Two cross members join the outer rails of a fork mast, one above the other, and carry the bolts that hold the mast to the truck.

Datum: x from the mast's centre line; depth from the front face of the rails.
- Rail flanges: x ±315 to ±362.
- Each member takes four M16 x 35 bolts at x ±285 and ±340, at mid-height. They come from the truck through 18 mm of wall and washer.
- At the upper member two 16 mm pins, at x ±230 and mid-height, stand 17 mm out of the truck's wall. The mast hangs on them while it is bolted.
- Moving parts pass 3 mm behind the rails' front face.
- Guards on the rails leave at least 40 mm above and below each member's mid-height.
- Under the lower member, at x ±51, stands a scanner; its top is 37 mm below the member's mid-height.
- Worst load on one: 21 kN pulling it off the truck and 15.9 kN down.
- 200 a year.

Behind the outer bolts lies a rail flange, and behind the inner ones something moves 3 mm away, so there is no room for nuts. The threads must be in the member itself. A flat bar of S355, 70 x 20 mm, gives the M16 bolts the full 17 mm that they reach in. It is sawn to 724 mm, flush with the outsides of the rails, then drilled and tapped.

The bar lies in front of the flanges and is welded to them. Its 70 mm height leaves at least 5 mm to the guards above and below, and 2 mm to the scanner under the lower member.

The inner bolts pull 30 mm away from the flange's edge. With 5.25 kN each, that bends the bar by 5,250 x 30 / 4,667 mm³ = 34 MPa.

Two 16.3 mm holes slip over the pins. The lower member has them too, unused, so that both are the same piece.

The model, in CadQuery:

```python
"""Mast tie; x from the mast's centre line, y from the truck's nose (the rails' front face is at 1377), z from the bar's mid-height."""

import cadquery as cq

MAST_Y = 1430
OUTER = (362, 106, 47, 15)
MAST_FRONT = MAST_Y - OUTER[1] / 2
TIE_T, TIE_H = 20, 70
MAST_SCREWS = [(x, 0) for x in (-340, -285, 285, 340)]
MAST_PINS, MAST_PIN_D = [(x, 0) for x in (-230, 230)], 16  # the mast hangs on them until it is bolted

result = (
    cq.Workplane("XZ", origin=(0, MAST_FRONT, 0))
    .rect(2 * OUTER[0], TIE_H)
    .extrude(TIE_T)
    .pushPoints(MAST_SCREWS)
    .circle(16 / 2)
    .cutThruAll()
    .pushPoints(MAST_PINS)
    .circle((MAST_PIN_D + 0.3) / 2)
    .cutThruAll()
)
```
